An operator steers a wire bonder by a ball knob in the right hand. This part joins the knob to the linkage.

- **At the linkage:** a slit clamp with a level 8 mm bore, 19 mm long. Its axis is 74 mm above the bench.
- **At the hand:** a 38 mm ball knob. Its centre lies 188 mm ahead of the clamp's front face and 5 mm above the bore's axis, in the same upright plane; the linkage's ratio depends on this place. The knob has an M8 hole from its centre to a flat 17.5 mm away.
- The fingers close round the knob from above, so it has to be held from below.
- The knob drops up to 34 mm from this position, and nothing may touch the bench.
- 30 N on the knob, in any direction and with the linkage against its stop, must not bend the part for good.
- Bare hands and alcohol wipes, in a clean room.
- Yearly need: 120.

I bend the lever from one 8 mm bar of 304 stainless. It has no joint to loosen, and polished 304 needs no coating that hands and alcohol could wear away.

**Diameter.** The worst section is at the clamp's face: 30 N x 188 mm = 5,640 N·mm, over 50 mm³, gives 112 MPa. A 6 mm bar would see 266 MPa and could stay bent.

**Path.** The rod leaves the clamp level, slopes down at 12.5°, then turns up at 68° into the knob. The slope takes it low enough to enter the ball from below. At rest its underside is 42 mm above the bench. The bend drops less than the knob's 34 mm, so at least 8 mm remains.

**Bends.** Both have a 16 mm centreline radius. The outer fibres stretch by 4 / 16 = 25%, which annealed 304 takes.

**Ends.** The plain end fills the clamp's 19 mm. The last straight is 24 mm long, enough for 19 mm of M8 thread clear of the bend.

The model, in build123d:

```python
"""Lever rod. z = 0 is the bench; the rod runs toward -y, and leaves the clamp's front face at y = -37."""

from math import cos, radians, sin
from build123d import *

CUT = Mode.SUBTRACT
ROD_D, ROD_Z, ROD_FROM, ROD_DROP, ROD_RISE = 8, 74, -18, 12.5, 68
ROD_LEGS = (56, 140, 38)
ROD_BEND = 16
LEVER_LEGS = [Vector(0, -cos(radians(slope)), sin(radians(slope))) * length for length, slope in zip(ROD_LEGS, (0, -ROD_DROP, ROD_RISE))]
LEVER_CORNERS = [sum(LEVER_LEGS[:k], Vector(0, ROD_FROM, ROD_Z)) for k in range(4)]


def bent(points, radius, d, wall=0):
    """Rod or tube along straight legs with round bends."""
    with BuildLine(mode=Mode.PRIVATE) as path:
        FilletPolyline(*points, radius=radius)
    with BuildSketch(Plane(origin=points[0], z_dir=Vector(points[1]) - Vector(points[0])), mode=Mode.PRIVATE) as section:
        Circle(d / 2)
        if wall:
            Circle(d / 2 - wall, mode=CUT)
    sweep(section.sketch, path.wire())


with BuildPart() as rod:
    bent(LEVER_CORNERS, ROD_BEND, ROD_D)

result = rod.part
```
